A seated humanoid robot has legs that hang from its hips and never move; this piece is its right foot with the ankle. The shin above it is a shell with a 3 mm wall, 74 mm wide and 72 mm deep at its lower end, with well-rounded corners. Taking the centre of that end as datum, the floor is 173 mm below, and the shin's axis runs on forward and down at 69 degrees to the floor. The foot must continue the shin's outline without a step, have the size of a shoe, and hang at least 10 mm clear of the floor so that it bears no load. Shoes and brooms will knock it. Twenty a year.

I make foot and ankle in one piece, because a seam at the ankle would be the first thing seen. Printed nylon gives that shape without a tool. The ankle carries the shin's outline on for 110 mm to the point where the foot turns level, with a 5 mm wall because knocks on the toe bend it there.

A sleeve 12 mm long and 1.7 thick slides into the shin with 0.3 mm of gap all round for adhesive. The foot itself is 220 mm long, 90 wide and 3 mm thick, domed at heel and toe. Its sole tips 4 degrees toe-down and clears the floor by about 20 mm at its lowest. The whole inside is one hollow that opens upward through the ankle, so the loose powder can be emptied out.

CAD program (CadQuery, mm):

```python
"""Right foot."""

import math
import cadquery as cq


def block(x0, x1):
    return cq.Workplane("YZ", origin=(x0, 0, 0)).rect(120, 120).extrude(x1 - x0)


def section(x, y0, y1, z0, z1, n):
    """The outline across X at x: y0 to y1 wide, z0 to z1 high. n: 2 an ellipse, 3 full, 6 nearly square."""
    y, half, mid, edges = (y0 + y1) / 2, (y1 - y0) / 2, (z0 + z1) / 2, []
    for high in (z1 - mid, z0 - mid):
        turns = [k * math.pi / 400 for k in range(401)]
        rise = [abs(math.sin(t)) ** (2 / n) if 0 < k < 400 else 0 for k, t in enumerate(turns)]
        fine = [cq.Vector(x, y + half * math.copysign(abs(math.cos(t)) ** (2 / n), math.cos(t)), mid + high * r) for t, r in zip(turns, rise)]
        run = [0]
        for a, b in zip(fine, fine[1:]):
            run.append(run[-1] + (b - a).Length)
        points, i = [fine[0]], 0
        for k in range(1, 12):
            s = run[-1] * k / 12
            while run[i + 1] <= s:
                i += 1
            points.append(fine[i] + (fine[i + 1] - fine[i]) * ((s - run[i]) / (run[i + 1] - run[i])))
        points.append(fine[-1])
        ways = [cq.Vector(0, 0, sense * high).normalized() * (run[-1] / 12) for sense in (1, -1)]
        edges.append(cq.Edge.makeSpline(points, tangents=ways, parameters=list(range(13)), scale=False))
    return cq.Wire.assembleEdges(edges)


def rounded(row, depth):
    """Rows that close an end with a dome over depth."""
    x, y0, y1, z0, z1, n = row
    y, z, out = (y0 + y1) / 2, (z0 + z1) / 2, []
    for f in (0.12, 0.2, 0.3, 0.4, 0.5, 0.6, 0.7, 0.8, 0.87, 0.93, 0.97, 0.99, 1):
        out.append((x + depth * (1 - math.sqrt(1 - f * f)), y + (y0 - y) * f, y + (y1 - y) * f, z + (z0 - z) * f, z + (z1 - z) * f, n))
    return out


def even(rows):
    """Rows at even steps, on curves that pass through the given ones and never overshoot them."""
    steps = [math.hypot(b[0] - a[0], max(abs(v - u) for u, v in zip(a[1:5], b[1:5]))) for a, b in zip(rows, rows[1:])]
    rates = [[(v - u) / h for u, v in zip(a, b)] for a, b, h in zip(rows, rows[1:], steps)]
    slopes = [rates[0], *([2 * p * q / (p + q) if p * q > 0 else 0 for p, q in zip(a, b)] for a, b in zip(rates, rates[1:])), rates[-1]]
    out, count = [], min(max(round(sum(steps) / 15), 14), 36)
    for i in range(count):
        s, k = i * sum(steps) / (count - 1), 0
        while k < len(steps) - 1 and s > steps[k]:
            s, k = s - steps[k], k + 1
        t, h = s / steps[k], steps[k]
        out.append([(1 + 2 * t) * (1 - t) ** 2 * a + t * (1 - t) ** 2 * h * p + t * t * (3 - 2 * t) * b + t * t * (t - 1) * h * q for a, b, p, q in zip(rows[k], rows[k + 1], slopes[k], slopes[k + 1])])
    return out


def laid(rows, wall, start, end):
    if wall:
        slope = lambda k, i: (rows[min(k + 1, len(rows) - 1)][i] - rows[max(k - 1, 0)][i]) / (rows[min(k + 1, len(rows) - 1)][0] - rows[max(k - 1, 0)][0])
        rows = [(r[0], *(r[i] + wall * math.hypot(1, slope(k, i)) * (1 if i % 2 else -1) for i in range(1, 5)), r[5]) for k, r in enumerate(rows)]
    for sense, depth in ((1, start), (-1, end)):
        first, rest = (rows[0], rows[1:]) if sense > 0 else (rows[-1], rows[-2::-1])
        first = (first[0] + sense * (wall if depth else -bool(wall)), *first[1:])
        rows = ((rounded(first, sense * (depth - wall)) if depth else [first]) + list(rest))[::sense]
    return even(rows)


def body(rows, wall=0.0, start=None, end=None):
    """A smooth solid along X through rows (x, y0, y1, z0, z1, n). start, end: depth of the dome that closes that end. With wall: the room inside it."""
    return cq.Solid.makeLoft([section(*row) for row in laid(rows, wall, start, end)])


THIGH_SLOPE = 2
SHELL_WALL = 3
SHIN_ANGLE = 67  # down from the thigh; the knee bolt holds it
FOOT_DROP = 4
SHIN_ROWS = ((0, -46, 46, -47, 47, 3.6), (90, -46, 46, -46, 46, 3.6), (250, -40, 40, -39, 39, 3.4), (330, -37, 37, -36, 36, 3.2), (452, -36, 36, -38, 38, 3))
SHIN_END, SHIN_LAP, ANKLE = 330, 12, 440
FOOT_ROWS = ((-52, -42, 42, -42, 26, 3), (10, -43, 43, -42, 26, 3.2), (85, -45, 45, -42, 8, 3.2), (168, -43, 43, -42, 6, 3))
FOOT_ENDS = dict(start=30, end=42)


def shin(wall=0.0):
    return cq.Workplane(obj=body(SHIN_ROWS, wall))


def foot(wall=0.0):
    """The foot, or the room inside it, in the shin's frame."""
    ankle = cq.Location((ANKLE, 0, 0), (0, 1, 0), FOOT_DROP - SHIN_ANGLE - THIGH_SLOPE)
    return cq.Workplane(obj=body(FOOT_ROWS, wall, **FOOT_ENDS).moved(ankle))


def make_foot():
    """Foot and ankle in the shin's frame; a sleeve is bonded into the shin.

    The origin is the knee, x runs down the shin's axis and z to its front: the centre of the shin's lower end lies at x = 330.
    """
    sleeve = shin(SHELL_WALL + 0.3).intersect(block(SHIN_END - SHIN_LAP, SHIN_END))
    bore = shin(SHELL_WALL + 2).intersect(block(0, ANKLE))
    return (
        shin()
        .intersect(block(SHIN_END, SHIN_END + 200))
        .union(foot())
        .union(sleeve)
        .cut(bore)
        .cut(foot(SHELL_WALL))
    )


result = make_foot()
```
